Behind the base of a floor-mounted robot is a cable box, reached from above through an opening of 202 x 182 mm; this part closes it. It lies on a gasket on a milled rim of 249 x 229 mm with 20 mm corners, which has six tapped M6 holes at 0 and ±105 mm along the length and ±103 mm across, measured from the centre of the opening. Oil and washing spray fall on it and a 100 kg fitter may step on it, but the box is open to the air inside the base and needn't be watertight; 1,000 are needed a year.

The cover has to shed spray and bear a foot. A flat sheet does both, so I laser-cut it from 3 mm S235, tumble the edges and paint it.

For a heel 60 mm wide, the plate formula gives 3 x 981 / (2π x 3²) x 2.3 = 120 MPa, about half the steel's yield.

The outline is 248 x 228 mm. It stays about half a millimetre inside the rim all round, so no sharp edge stands out at ankle height. Six 6.6 mm holes match the threads and leave at least 7.7 mm of steel to the edge.

Along the two short ends the screws are 206 mm apart. That won't press a gasket evenly enough for immersion, but it is enough for a box that is open inside.

The model, in CadQuery:

```python
"""Base cover. The centre of the opening lies at x = -470, y = 0, with x along the length; the underside is z = 0."""

import cadquery as cq

LID_T = 3
CLEAR = {3: 3.4, 4: 4.5, 5: 5.5, 6: 6.6, 8: 9, 10: 11, 12: 13.5, 16: 17.5}
BOX_LID = (-595, -345, -115, 115, 20)  # u0, u1, v0, v1, corner radius
BOX_LID_BOLTS = [(x, y) for x in (-575, -470, -365) for y in (-103, 103)]

u0, u1, v0, v1, r = BOX_LID
grow = -1

cover = (
    cq.Workplane("XY")
    .center((u0 + u1) / 2, (v0 + v1) / 2)
    .rect(u1 - u0 + 2 * grow, v1 - v0 + 2 * grow)
    .extrude(LID_T)
    .edges("|Z")
    .fillet(r + grow)
    .faces(">Z")
    .workplane(origin=(0, 0, 0))
    .pushPoints(BOX_LID_BOLTS)
    .hole(CLEAR[6])
)

result = cover
```
